This is the loose middle piece of a small shaft coupling between an electric motor and a boat's propeller shaft. It passes the torque while the two shafts run up to 0.3 mm out of line.

Both hubs are brass, 13 mm across, with faces 3 mm apart. Each face has a slot right across it, 3.05 mm wide and 3 mm deep, and the two slots stand at right angles. The propeller shaft's end is 3.175 mm thick and stands 2 mm out of its hub's face. The motor's shaft ends at the bottom of its slot.

Torque is 0.05 N m at about 3,300 rpm, and 0.19 N m when weed stalls the propeller. The piece must pass no thrust: leave 0.5 mm of end float. At assembly it has to stay on the propeller shaft by itself while the motor is lowered into place. It runs unlubricated inside the hull. Yearly need: 6,000.

Two slots at right angles call for an Oldham disc: a tongue on each side, each sliding in its own slot. Acetal slides on brass without grease and is moulded whole, with the parting round the disc.

The disc is 13 mm across and 2.5 mm thick, which leaves the 0.5 mm of float between the faces. The tongues are 2.9 mm wide for 0.15 mm of play, and 2.7 mm high so that they never touch the slots' floors.

A 4 mm hole runs right through. The piece hangs by it on the projecting shaft end until the motor arrives, and 0.41 mm of room round the shaft covers the 0.3 mm offset.

The hole splits each tongue into two lands, 3.75 mm long. At stall each takes 190/(2 x 3.9) = 24 N. With at least 2.2 mm of depth engaged, that is 3 MPa, which is light for acetal.

The model, in build123d:

```python
"""Coupling cross."""

from build123d import *

HUB_D = 13
HUB_SLOT = 3
HUB_BORE = 3.2
CROSS_T = 2.5
UP = (Align.CENTER, Align.CENTER, Align.MIN)
DOWN = (Align.CENTER, Align.CENTER, Align.MAX)


def pin(d, z0, z1):
    return Solid.make_cylinder(d / 2, abs(z1 - z0), Plane((0, 0, min(z0, z1))))


with BuildPart() as cross:
    Cylinder(HUB_D / 2, CROSS_T, align=UP)
    Box(HUB_SLOT - 0.1, HUB_D - 1.5, HUB_SLOT - 0.3, align=DOWN)
    with Locations((0, 0, CROSS_T)):
        Box(HUB_D - 1.5, HUB_SLOT - 0.1, HUB_SLOT - 0.3, align=UP)
    # It hangs on the shaft's end until the motor comes
    add(pin(HUB_BORE + 0.8, -HUB_SLOT, CROSS_T + HUB_SLOT), mode=Mode.SUBTRACT)

result = cross.part
```
